- Closes the spare paint port in a spray gun's side; taken out when a customer circulates the paint.
- Datum: the port's flat floor, with a 2 mm paint hole in its middle.
- Port: plain 5.25 mm bore from 0 to 1.15 mm, then M6x0.75 to the body's outer face at 6.8 mm.
- Seal: O-ring 2 × 1 mm, on the floor round the hole.
- Nothing may stand out of the body.
- Load: 120 bar inside the O-ring's 4 mm outer diameter, 151 N outward.
- Paint and solvents up to 80 °C; 1,000 a year.

With no room for a head, the plug is a headless screw in stainless 303, 6.8 mm long and flush with the body. It is turned, threaded and slotted; the slot is 1 mm wide, a stock saw's width, and 1.2 mm deep.

The end holds the O-ring in a recess 4 mm across and 0.75 mm deep. The rim round it is tightened onto the port's floor, metal to metal, so the recess alone sets the squeeze at 25%, however hard the plug is turned.

The nose is 5.1 mm across for 1.9 mm, which clears the port's plain 5.25 mm end before the thread begins. About 4 mm of full thread engages, ample for 151 N. Since the seal lies at the floor, the thread stays free of paint and the plug can be undone later.

The part in FreeCAD (millimetres):

```python
"""Plug."""

import FreeCAD as App
import Part
from FreeCAD import Vector

EDGE = 0.4
GLAND = 0.75
PORT_D = 6
SLOT_W = 1
SLOT_L = 1.2
SIDE_PORT_L = 6.8
PLUG_NOSE_D, PLUG_NOSE_L, PLUG_RECESS = 5.1, 1.9, 4


def section(*points):
    """Half a section through the Z axis, from (diameter, z) points."""
    outline = [Vector(d / 2, 0, z) for d, z in points]
    return Part.Face(Part.makePolygon(outline + outline[:1]))


PLUG_NOSE = [(PLUG_NOSE_D, 0), (PLUG_NOSE_D, PLUG_NOSE_L), (PORT_D, PLUG_NOSE_L + (PORT_D - PLUG_NOSE_D) / 2)]

plug = section(
    (0, GLAND),
    (PLUG_RECESS, GLAND),
    (PLUG_RECESS, 0),
    *PLUG_NOSE,
    (PORT_D, SIDE_PORT_L - EDGE),
    (PORT_D - 2 * EDGE, SIDE_PORT_L),
    (0, SIDE_PORT_L),
).revolve(Vector(0, 0, 0), Vector(0, 0, 1), 360)

slot = Part.makeBox(
    2 * PORT_D, SLOT_W, SLOT_L,
    Vector(-PORT_D, -SLOT_W / 2, SIDE_PORT_L - SLOT_L),
)

result = plug.cut(slot)
Part.show(result)
```
